When a wearer crouches too far, the calf pushes 480 N rearward into its cuff. This shell passes that push to the leg frame. One design serves both legs: four a year.

Datum: the cuff's upright axis and lower edge; 0° points outward to the frame.

- Frame link: a flat face 63 mm from the axis, covering the shell's full height, or only its top 35 mm at the lowest setting. Two M5 screws at ±10 mm across, height 85, put in from the calf's side.
- Rear bridge: lies on the shell's outside between heights 16 and 79, a cone of radius 58 at the lower edge and 62 at height 95. M3 screws at 54° to the rear, heights 26 and 69.
- Straps: two, 25 wide, centred at heights 12.5 and 82.5, fixed from 36° forward by M4 screws at 43° and 57°.

Rear and front change places on the other leg. No screw head may touch the calf.

The push acts at the cuff's axis, and the link holds the shell at its side, so the wall bends round the calf. At the edge of the link's seat that is 480 N × 53 mm = 25 N m. With 95 mm of height and a 7 mm wall the stress is 25,400/776 = 33 MPa. A 4 mm wall would see 100 MPa, more than PLA holds.

Printed upright with a solid wall, the layers run the way it bends.

To serve either leg, the shell is symmetrical: it spans 64° each way, with the bridge's and straps' holes on both sides. Half of them stay empty.

A flat pad, 40 mm wide and as high as the shell, meets the link 63 mm from the axis. It leaves 7.5 mm from the tops of the M5 heads to the link. All screws are countersunk from inside. Upright lands, 15 mm wide, give the straps a straight seat.

The model, in CadQuery:

```python
"""Calf shell."""

import math
import cadquery as cq

EDGE = 0.6
CLEAR = {2.5: 2.9, 3: 3.4, 4: 4.5, 5: 5.5}
SUNK_HEAD = {3: 6.72, 4: 8.96, 5: 11.2}  # ISO 10642
LINK_T = 8
LINK_END = -250
SLOT_X = 10
CLAMP_Y = -165
WALL = 4
CALF_CONE = (58, 62, 95)  # outside radius below and above, height
CALF_CUFF_Z, CALF_PAD_W, CALF_HEAD_Z = -67, 40, -11.5
CALF_WALL = 7
CALF_EDGE = 64
BRIDGE_ROWS = (26, 69)
BRIDGE_PITCH = 18
BRIDGE_COLUMNS = 5
BRIDGE_ANGLES = [90 + BRIDGE_PITCH * (k - (BRIDGE_COLUMNS - 1) / 2) for k in range(BRIDGE_COLUMNS)]
BRIDGE_BOLTED = [BRIDGE_ANGLES[0], BRIDGE_ANGLES[-1]]
STRAP_BOLT_ANGLES = (43, 57)
TAPE_W = 25
LANDS = {CALF_CONE: (15, 0)}  # the straps' seats: width, and how far they stand proud
CALF_STRAP = {"start": -36}


def sunk_hole(d, depth):
    """A cutter for a sunk screw pointing along +z, with room behind its head."""
    hole, head = CLEAR[d] / 2, SUNK_HEAD[d] / 2
    return (
        cq.Workplane("XZ")
        .polyline([(0, -depth), (head, -depth), (head, 0), (hole, head - hole), (hole, depth), (0, depth)])
        .close()
        .revolve(360, (0, 0), (0, 1))
        .val()
    )


CLAMP_BOLTS = [(way * SLOT_X, 0) for way in (-1, 1)]


def cone_radius(cone, z):
    below, above, height = cone
    return below + (above - below) * z / height


def on_cone(cone, angle, z, out=0):
    """A place on a cuff's outside, or that far out from it, looking outward."""
    below, above, height = cone
    return (
        cq.Location((0, 0, 0), (0, 0, 1), angle)
        * cq.Location((cone_radius(cone, z), 0, z), (0, 1, 0), 90 + math.degrees(math.atan2(above - below, height)))
        * cq.Location((0, 0, out))
    )


def panel(cone, start, end, thick=WALL):
    """A wall between two angles, with its inner edges chamfered."""
    high = cone[2]
    slant = math.hypot(cone[1] - cone[0], high) / high
    step = EDGE / slant

    def inner(z):
        return cone_radius(cone, z) - slant * thick

    return (
        cq.Workplane("XZ")
        .polyline([
            (inner(0) + EDGE, 0),
            (cone[0], 0),
            (cone[1], high),
            (inner(high) + EDGE, high),
            (inner(high - step), high - step),
            (inner(step), step),
        ])
        .close()
        .revolve(end - start, (0, 0), (0, 1))
        .rotate((0, 0, 0), (0, 0, 1), start)
    )


def strap_level(cone, row):
    """The middle of the upper (0) or lower (1) strap."""
    return (cone[2] - TAPE_W / 2, TAPE_W / 2)[row]


def strap_seat(cone, row):
    return cone_radius(cone, strap_level(cone, row) + TAPE_W / 2) + LANDS[cone][1]


def strap_bolt(cone, angle, row, out=0):
    """A place on the line of a strap's screw, that far out from the strap's seat."""
    return cq.Location((0, 0, 0), (0, 0, 1), angle) * cq.Location(
        (strap_seat(cone, row) + out, 0, strap_level(cone, row)), (0, 1, 0), 90
    )


def strap_lands(cone, start, end):
    """Upright seats under both straps."""
    width, proud = LANDS[cone]
    lands = cq.Workplane("XZ")
    for row, (z, top) in enumerate(((cone[2] - width, cone[2]), (0, width + 2 * proud))):
        seat = strap_seat(cone, row)
        lands = lands.polyline([
            (cone_radius(cone, z) - 1, z),
            (seat, z),
            (seat, top - row * (2 + proud)),
            (cone_radius(cone, top) - 1, top),
        ]).close()
    return lands.revolve(end - start, (0, 0), (0, 1)).rotate((0, 0, 0), (0, 0, 1), start)


def mount_pad(cone, face, width, low):
    """A flat seat on a shell's outside, from the height low to the top."""
    return (
        cq.Workplane("XY")
        .box(face / 2, width, cone[2] - low, centered=(False, True, False))
        .translate((face / 2, 0, low))
        .cut(cq.Solid.makeCone(cone[0] - WALL / 2, cone[1] - WALL / 2, cone[2]))
    )


def inside(cone, angles, rows, thick=WALL):
    """Places for screws whose heads lie flush in a cuff's inside."""
    return [on_cone(cone, angle, z, -thick) for angle in angles for z in rows]


shell = (
    panel(CALF_CONE, -CALF_EDGE, CALF_EDGE, thick=CALF_WALL)
    .union(strap_lands(CALF_CONE, -CALF_EDGE, CALF_STRAP["start"]))
    .union(strap_lands(CALF_CONE, -CALF_STRAP["start"], CALF_EDGE))
    .union(mount_pad(CALF_CONE, -LINK_T / 2 - CALF_CUFF_Z, CALF_PAD_W, 0))
)
for x, y in CLAMP_BOLTS:
    place = cq.Location((CALF_HEAD_Z - CALF_CUFF_Z, x, y + CLAMP_Y - LINK_END), (0, 1, 0), 90)
    shell = shell.cut(sunk_hole(5, 3 * WALL).moved(place))
for place in inside(CALF_CONE, (-BRIDGE_BOLTED[0], BRIDGE_BOLTED[0]), BRIDGE_ROWS, CALF_WALL):
    shell = shell.cut(sunk_hole(3, 2 * CALF_WALL).moved(place))
for way in (-1, 1):
    for angle in STRAP_BOLT_ANGLES:
        for row in (0, 1):
            place = strap_bolt(CALF_CONE, way * angle, row, -CALF_WALL)
            shell = shell.cut(sunk_hole(4, 2 * CALF_WALL).moved(place))

result = shell
```
